Two round rods run across under a float's deck and carry its buoyancy. Each rod hangs in three supports; please design that support, one shape for all six places. We need 30 a year.

Take the deck's underside as datum. The rod is 16 mm in diameter, with its axis 46 mm below. M6 screws come down through the 2 mm deck, 42 mm to either side of the rod's axis. Floats threaded on the rod leave 21 mm of room along it.

Buoyancy pushes the rod up with as much as 150 N at one support. The middle support of each rod must also stop it from sliding endways; the rod has a 6.6 mm hole underneath there. Rods are pushed through at assembly. Salt water and sun.

The load is light: 150 N on 16 x 20 mm of bearing is 0.5 MPa. So the support can be plastic, which doesn't corrode against the aluminium rod. It is routed from 20 mm black HDPE sheet, which fits the 21 mm of room.

The M6 screws enter the sheet's top edge. Threads cut in HDPE would creep, so each screw pulls on a stainless steel cross dowel, in a 10.2 mm hole 22 mm below the edge. The screw's 7 mm hole leaves 6.5 mm of sheet on both sides.

The plate is 116 mm wide at the deck, for the dowels, and tapers below them to a flat some 41 mm wide at a depth of 67 mm. The rod's hole is 16.5 mm, with 1 mm chamfers so the rod finds its way in.

Under the rod nearly 13 mm of material takes an M6 set screw. In the middle supports it stands in the rod's hole as a pin, so its thread carries little. All six have that hole, so they are interchangeable.

The model, in CadQuery:

```python
"""Hanger."""

import cadquery as cq

DOWEL_D, DOWEL_PLAY, DOWEL_IN, DOWEL_PAST = 10, 0.2, 22, 10  # cross dowels: so far from the panel's edge, and the bolt's hole so far beyond
LEAD_IN = 1
DECK_T = 2
ROD_D = 16
ROD_Z = -48
ROD_PLAY = 0.5
HANGER_L = 116
HANGER_H = 67
HANGER_T = 20
HANGER_SCREW_X = 42
BOTH = (1, -1)


def dowel_seat(d):
    """A bolt's hole in a panel's edge, below y = 0, and the cross dowel's hole along z."""
    r, floor = (d + 1) / 2, -DOWEL_IN - DOWEL_PAST
    return (
        cq.Workplane("XY")
        .polyline([(0, 0), (r, 0), (r, floor), (0, floor - 0.6 * r)])
        .close()
        .revolve(360, (0, 0, 0), (0, 1, 0))
        .moveTo(0, -DOWEL_IN)
        .circle((DOWEL_D + DOWEL_PLAY) / 2)
        .extrude(HANGER_T, both=True)
    )


HANGER_BOLTS = [(s * HANGER_SCREW_X, 0, HANGER_T / 2) for s in BOTH]  # mouth
HANGER_ROD_Y = ROD_Z + DECK_T


def make_hanger():
    half = [(HANGER_L / 2, 0), (HANGER_L / 2, -40), (24, -HANGER_H)]
    hanger = (
        cq.Workplane("XY")
        .polyline(half + [(-x, y) for x, y in reversed(half)])
        .close()
        .extrude(HANGER_T)
        .edges("|Z and (not >Y)")
        .fillet(10)
    )
    hanger = (
        hanger.faces(">Z")
        .workplane(origin=(0, HANGER_ROD_Y, HANGER_T))
        .hole(ROD_D + ROD_PLAY)
        .edges()
        .filter(lambda e: e.IsClosed())
        .chamfer(LEAD_IN)
    )
    for at in HANGER_BOLTS:
        hanger = hanger.cut(dowel_seat(6).translate(at))
    set_screw = (
        cq.Workplane("XZ", origin=(0, HANGER_ROD_Y, HANGER_T / 2))
        .circle(3)
        .extrude(HANGER_H)
    )  # M6 for the set screw
    return hanger.cut(set_screw)


result = make_hanger()
```
